Two wheels hang under a slide's carriage plate on M5 screws, and each needs a distance piece to hold it at the right height. That makes 600 a year.

Measured down from the plate's underside, the next part on the screw is a steel shim, 10 mm across, whose top face must sit at 6.0 mm. The screw clamps the stack with about 2 kN. The two screws are 40 mm apart, and a spanner with a 20 mm wide head has to pass between the pieces. The rail's side is 10 mm from the screw's axis. Conditions are dry and indoors.

Length is the only size that the wheel's height depends on, so this is a plain sleeve, turned from 6061-T6 bar and faced to 6 mm.

The outside is 10 mm, the same as the shim, so the load passes straight through. Two of them leave 40 - 10 = 30 mm for the 20 mm spanner head, and each stays 5 mm off the rail's side. The bore is 5.1 mm, a close slip on the M5 screw.

The outer edges and one end of the bore are broken by 0.3 mm. On the smaller end face that leaves about 44 mm², so 2 kN gives 46 MPa, which aluminium bears easily.

The part in FreeCAD (millimetres):

```python
"""Wheel spacer. It stands on the shim at z = 0; its top, z = 6, meets the plate's underside."""

import FreeCAD as App
import Part
from FreeCAD import Vector

SPACER_D = 10
SPACER_BORE = 5.1
SPACER_H = 6
SPACER_EDGE = 0.3

sleeve = Part.makeCylinder(SPACER_D / 2, SPACER_H)
rims = [e for e in sleeve.Edges if isinstance(e.Curve, Part.Circle)]
sleeve = sleeve.makeChamfer(SPACER_EDGE, rims)

bore = Part.makeCylinder(SPACER_BORE / 2, SPACER_H)
sink_r = SPACER_BORE / 2 + SPACER_EDGE
# 90 degree countersink: as deep as its radius
sink = Part.makeCone(0, sink_r, sink_r, Vector(0, 0, SPACER_H - sink_r))

result = sleeve.cut(bore).cut(sink)
Part.show(result)
```
